- Two of these carry a 4.46 m aluminium beam on a 20 mm steel plate that is plasma cut and not machined where the beam crosses it.
- Beam underside: 120 mm wide, with two T-slots for M10 nuts, 30 mm either side of the beam's middle.
- The beam's underside must lie 11 mm above the plate. The pads are centred 430 mm either side of the plate's middle.
- Worst load, with the working head at the end of the overhang: about 2.3 kN down on one pad and 0.5 kN up at the other.
- The plate accelerates at up to 10 m/s².
- Indoors. Yearly need: 120.

Two short pads let the beam rest at two known places, so waviness of the plate between them does no harm. Each is S235, milled flat and parallel in two set-ups to the 11 mm that the beam's height asks for, then painted on its edges only. The two milled faces are masked, as paint between clamped faces creeps and lets the bolts go slack.

The outline is 116 × 120 mm with 6 mm corners. It stays 2 mm inside each edge of the beam, so nothing sticks out if the parts are slightly off.

Four 11 mm holes pass M10 bolts from plate to slot nuts. Across the beam they follow the slots, 60 mm apart; along it they are 70 mm apart. The bolts take the 0.5 kN of lift.

Pressure is no issue: the beam's two slots, each 12 mm wide, leave 92 mm of the pad's 116 mm to bear on, and 2,300 N / (92 × 120 mm²) is 0.21 MPa. The size comes from a steady footing and room for the bolts.

CAD program (FreeCAD, mm):

```python
"""Beam pad."""

import FreeCAD as App
import Part
from FreeCAD import Vector

BEAM_W = 120
BEAM_PAD_L = 120
BEAM_PAD_T = 11
BEAM_BOLT_PITCH = 70
SLOT_PITCH = 60
CLEARANCE = {3: 3.4, 4: 4.5, 5: 5.5, 6: 6.6, 8: 9, 10: 11}  # ISO 273 medium
BOTH = (-1, 1)


def grid(pitch_x, pitch_y, z):
    return [Vector(sx * pitch_x / 2, sy * pitch_y / 2, z) for sx in BOTH for sy in BOTH]


BEAM_PAD_BOLTS = [
    Part.makeCylinder(CLEARANCE[10] / 2, BEAM_PAD_T, point)
    for point in grid(SLOT_PITCH, BEAM_BOLT_PITCH, 0)
]

pad = Part.makeBox(BEAM_W - 4, BEAM_PAD_L, BEAM_PAD_T, Vector(-(BEAM_W - 4) / 2, -BEAM_PAD_L / 2, 0))
corners = [e for e in pad.Edges if e.BoundBox.ZLength > BEAM_PAD_T / 2]
pad = pad.makeFillet(6, corners)
pad = pad.cut(BEAM_PAD_BOLTS)

result = pad
Part.show(result)
```
